An underwater thruster ends in a flat aluminium cap, and this part makes that end smooth for the water, which passes at up to 3 m/s in either direction. Measure from the cap's face. The cap is 37.5 mm across, and an M6 stud stands 15 mm out of its centre. Two spanner holes, 3 mm wide and 13 mm either side of the centre, have to be covered in use and reached for service.

Don't go wider than the cap. On two of the six thrusters the end points down through a frame plate whose underside is 26 mm from the cap's face, and nothing may stand out below it. Expect seawater and knocks against quay walls. 240 a year.

The load is small: at 3 m/s even a flat disc of this size sees only about 5 N. What matters is a part that can't corrode on its aluminium neighbour and takes a knock. Acetal does both, and it is turned and parted from bar in one setting, then tapped from its base.

It is 24 mm long, 2 mm inside the plate's underside. The base is 34.4 mm across, so it covers both spanner holes and stays within the cap. From there the outline narrows in a gentle curve to a tip rounded at 5 mm, which is blunt enough not to chip.

The part screws straight onto the stud and comes off by hand for the spanner. Its thread is 17 mm deep for a 15 mm stud, so the base seats before the stud bottoms. The drilled hole ends about 4 mm short of the tip.

CAD program (FreeCAD, mm):

```python
"""Pod nose, drawn from its tip at z = 0; its base lies on the cap's face at z = 24."""

import FreeCAD as App
import Part
from FreeCAD import Vector
import math

PITCH = {2: 0.4, 2.5: 0.45, 3: 0.5, 4: 0.7, 5: 0.8, 6: 1, 8: 1.25}  # coarse threads
POD_R = 18
Z_BAND = 24
NOSE_STUD, NOSE_STUD_L = 6, 15


def rounded(corners):
    """A closed outline through (x, y) or (x, y, corner radius)."""
    points = [Vector(c[0], c[1], 0) for c in corners]
    radii = [c[2] if len(c) > 2 else 0 for c in corners]
    bends = []  # start, middle and end of each corner
    for i, (p, r) in enumerate(zip(points, radii)):
        if not r:
            bends.append((p, p, p))
            continue
        back = (points[i - 1] - p).normalize()
        ahead = (points[(i + 1) % len(points)] - p).normalize()
        half = back.getAngle(ahead) / 2
        setback = r / math.tan(half)
        inward = (back + ahead).normalize()
        bends.append((p + back * setback, p + inward * (r / math.sin(half) - r), p + ahead * setback))

    edges = []
    for i, (start, middle, end) in enumerate(bends):
        if radii[i]:
            edges.append(Part.Arc(start, middle, end).toShape())
        edges.append(Part.LineSegment(end, bends[(i + 1) % len(bends)][0]).toShape())
    return Part.Face(Part.Wire(edges))


def lathe(*runs):
    """The half section of a round piece, from runs of (radius, z)."""
    face = rounded([point for run in runs for point in run])
    return face.rotated(Vector(0, 0, 0), Vector(1, 0, 0), 90)


def tapped_depths(d, grip):
    """How deep the thread and the drill go for a screw that enters so far."""
    return grip + 2 * PITCH[d], grip + 4 * PITCH[d]


def blind_hole(d, grip):
    """What a blind tapped hole takes away, down from z = 0."""
    thread, drilled = tapped_depths(d, grip)
    core = (d - PITCH[d]) / 2
    section = lathe([(0, 0), (d / 2, 0), (d / 2, -thread), (core, -thread), (core, -drilled), (0, -drilled - 0.36 * core)])
    return section.revolve(Vector(0, 0, 0), Vector(0, 0, 1), 360)


NOSE_OUTSIDE = [(0, 0), (4.6, 0, 5), (13.6, 15, 50), (POD_R - 0.8, Z_BAND)]

nose = lathe(NOSE_OUTSIDE, [(0, Z_BAND)]).revolve(Vector(0, 0, 0), Vector(0, 0, 1), 360)
nose = nose.cut(blind_hole(NOSE_STUD, NOSE_STUD_L).translated(Vector(0, 0, Z_BAND)))

result = nose
Part.show(result)
```
